- Upper half of a bench vacuum pump's case. The pump hangs from its roof, and people lift all 1.9 kg by its sides.
- Datum: x from the middle, y back from the front end, z up from the bench.
- Lower shell: 90 mm wide, seam at z 36; its tongues rise 3 mm inside, 84 mm across.
- End caps: 136 mm apart, outline 90 mm wide up to z 106; 2.9 mm tapping screws at x ±40, z 89.
- Crankcase: bears under the roof at z 103; M4 threads at x ±26.5, y 62.5.
- Pump head: a 45 mm square plate, centred at y 33.5, stands in the roof and is lifted out by fingers. A 70 mm cover seals on the roof around it; the front cap's tongue fills the way from y 0 to 10.2.
- M4 earth stud: x 0, y 64.5.
- Wiped with 70% ethanol; 5,000 a year.

The section can stay the same from cap to cap, so the shell is an aluminium 6063-T6 extrusion, sawn to 136 mm.

- **Screw ports:** they run the full length and serve both caps. A 1.3 mm slit opens each 2.3 mm bore, so the die needs no closed hollow.
- **Walls:** 2.5 mm leaves 85 mm inside, 0.5 mm clear of each tongue.
- **Roof:** flush screws suit a roof that is wiped. Their 8.4 mm countersinks go 1.95 mm deep, which leaves 1.05 mm of the 3 mm roof; at 2.5 mm only 0.55 mm would remain.
- **Slot:** 47 mm wide, 1 mm clear of the head's plate, and open to the front for the cap's tongue. Two 14 mm scallops widen the side gaps to 8 mm for fingers. They end 4.5 mm inside the cover's edge, so the cover still closes them.
- **Finish:** powder coat, masked at the earth stud's seat because the coat insulates.

The part in CadQuery (millimetres):

```python
"""Upper shell. y = 0 lies halfway along it, 68 mm behind the front end; z = 0 is the bench."""

import cadquery as cq

M4_CLEAR = 4.5
WIDTH, SHELL_L, SEAM, TOP, WALL, CORNER = 90, 136, 36, 106, 2.5, 2.5
CAP_SCREW_X, CAP_SCREW_Z = 40, 89
PORT_D, PORT_BORE, PORT_SLIT = 6.4, 2.3, 1.3  # screw ports along the shells
ROOF_T = 3
SLOT_W, SLOT_R = 47, 6
SCALLOP_D = 14  # finger room on both sides of the head's plate, under the cover
HANGER_X, HANGER_Y = 26.5, -5.5
HANGER_SINK = 8.4
ROOF_STUD = (0, -3.5)
HEAD_Y = -34.5
HANGERS = [(side * HANGER_X, HANGER_Y) for side in (-1, 1)]

seam = cq.Workplane("XY", origin=(0, 0, SEAM))
roof = cq.Workplane("XY", origin=(0, 0, TOP))

room = (
    seam.box(WIDTH - 2 * WALL, SHELL_L, TOP - ROOF_T - SEAM, centered=(True, True, False))
    .edges("|Y and >Z")
    .fillet(1)
)

port_section = (
    cq.Sketch()
    .circle(PORT_D / 2)
    .push([(PORT_D / 4, 0)])
    .rect(PORT_D / 2, PORT_D)
    .reset()
    .circle(PORT_BORE / 2, mode="s")
    .push([(-PORT_D / 2, 0)])
    .rect(PORT_D, PORT_SLIT, mode="s")
    .reset()
    .clean()
)
port = (
    cq.Workplane("XZ", origin=(CAP_SCREW_X, 0, CAP_SCREW_Z))
    .placeSketch(port_section)
    .extrude(SHELL_L / 2, both=True)
)

shell = (
    seam.box(WIDTH, SHELL_L, TOP - SEAM, centered=(True, True, False))
    .edges("|Y and >Z")
    .fillet(CORNER)
    .edges("|Y and <Z")
    .fillet(0.5)
    .cut(room)
    .union(port)
    .union(port.mirror("YZ"))
)

# the head stands in a slot that is open to the front
slot = (
    roof.center(0, HEAD_Y + SLOT_W / 2 - SHELL_L / 2)
    .rect(SLOT_W, SHELL_L)
    .extrude(-ROOF_T)
    .edges("|Z")
    .fillet(SLOT_R)
)
shell = (
    shell.cut(slot)
    .copyWorkplane(roof)
    .pushPoints([(-SLOT_W / 2, HEAD_Y), (SLOT_W / 2, HEAD_Y)])
    .circle(SCALLOP_D / 2)
    .cutBlind(-ROOF_T)
)

shell = shell.copyWorkplane(roof).pushPoints(HANGERS).cskHole(M4_CLEAR, HANGER_SINK, 90)
shell = shell.copyWorkplane(roof).pushPoints([ROOF_STUD]).hole(4)

result = shell
```
